Six leaves form the spring that presses a hand mangle's rollers together. This is the lowest and longest, and the only one joined to the links at the ends. The datum is the middle of its underside.

- At each end a 10 mm pin, 302 mm out and 125.5 mm down, pushes up with as much as 2.1 kN. The link's ends leave 42 mm of width there.
- Five shorter leaves, 40 x 5 mm, lie on top and share the bending equally at the centre. The next one is flat for 16 mm each way, then curves at an inner radius of 150 mm into a straight slope of 29 degrees, and ends 283 mm out.
- An 8 mm rivet passes through all six at the centre.
- These places and slopes are as fitted, with about 0.6 kN already on each pin. Free, each arm hangs 3 degrees steeper and the eyes 13 mm lower.
- The crown moves 46 mm against the ends, many thousand times.
- Damp room; 400 a year.

Bending at the centre is 2.1 kN x 302 mm = 634 Nm, or 106 Nm for each of six equal leaves. A 40 x 5 section loses 8.2 mm to the rivet hole, so 31.8 mm remains and the stress is about 800 MPa. Only tempered spring steel stands that repeatedly. The leaf is cut from strip, holed and bent, then hardened and tempered, and painted black.

Its upper face follows the leaf above: flat at the crown, then an arc, then a straight arm at the same slope, so the two touch along their length. The long edges are rounded to 2 mm.

The program draws the leaf free, as it must be bent. Made to its shape as fitted, it would give no force where each pin should already carry 0.6 kN, and at most about 1.5 kN instead of 2.1 kN. So the arms slope at 32 degrees instead of 29, with the arc tightened from 145 to 131 mm inside over the same length, which sets the eyes 13 mm lower and 7 mm further in. The five leaves above need the same 3 degrees, and their designer is asked for them: the next leaf's arc becomes 136 mm inside instead of 150 mm, and each one above it 5 mm more.

Each end curls upward through 295 degrees into an eye with a 10.8 mm bore, which lets the 10 mm pin turn as the arm flattens. The pin bears under the top of the curl. The width of 40 mm leaves 1 mm on each side between the link's ends.

The part in CadQuery (millimetres):

```python
"""Main leaf, in its free shape, as bent."""

from math import cos, radians, sin
import cadquery as cq

LEAF_W = 40
LEAF_T = 5
LEAF_EDGE = 2
CROWN_FLAT, CROWN_R, SLOPE = 16, 145, 29  # as fitted, like EYE_X
PRELOAD_ANGLE = 3  # free, each arm hangs this much steeper
EYE_X, EYE_TURN, EYE_PLAY = 302, 295, 0.4
CENTRE_D = 8
CENTRE_PLAY = 0.2
PIN_D = 10
EYE_R = PIN_D / 2 + EYE_PLAY + LEAF_T / 2
EYE_RUN = (EYE_X - CROWN_FLAT - (CROWN_R + LEAF_T / 2 + EYE_R) * sin(radians(SLOPE))) / cos(radians(SLOPE))
FREE_SLOPE = SLOPE + PRELOAD_ANGLE
FREE_R = (CROWN_R + LEAF_T / 2) * SLOPE / FREE_SLOPE - LEAF_T / 2  # the arc keeps its length


def on_arc(x, z, radius, angle):
    """Point at an angle on a circle about (x, z)."""
    return x + radius * cos(radians(angle)), z + radius * sin(radians(angle))


radius = FREE_R + LEAF_T / 2
arch_mid = on_arc(CROWN_FLAT, -FREE_R, radius, 90 - FREE_SLOPE / 2)
arch_end = on_arc(CROWN_FLAT, -FREE_R, radius, 90 - FREE_SLOPE)
arm_end = on_arc(*arch_end, EYE_RUN, -FREE_SLOPE)
eye = on_arc(*arm_end, EYE_R, 90 - FREE_SLOPE)
eye_start = -90 - FREE_SLOPE

path = (
    cq.Workplane("XZ")
    .moveTo(0, LEAF_T / 2)
    .lineTo(CROWN_FLAT, LEAF_T / 2)
    .threePointArc(arch_mid, arch_end)
    .lineTo(*arm_end)
    .threePointArc(
        on_arc(*eye, EYE_R, eye_start + EYE_TURN / 2),
        on_arc(*eye, EYE_R, eye_start + EYE_TURN),
    )
)

section = cq.Sketch().rect(LEAF_W, LEAF_T).vertices().fillet(LEAF_EDGE)

leaf = (
    cq.Workplane("YZ", origin=(0, 0, LEAF_T / 2))
    .placeSketch(section)
    .sweep(path)
    .mirror("YZ", union=True)
)

centre_hole = cq.Workplane("XY").circle((CENTRE_D + CENTRE_PLAY) / 2).extrude(LEAF_T)

result = leaf.cut(centre_hole)
```
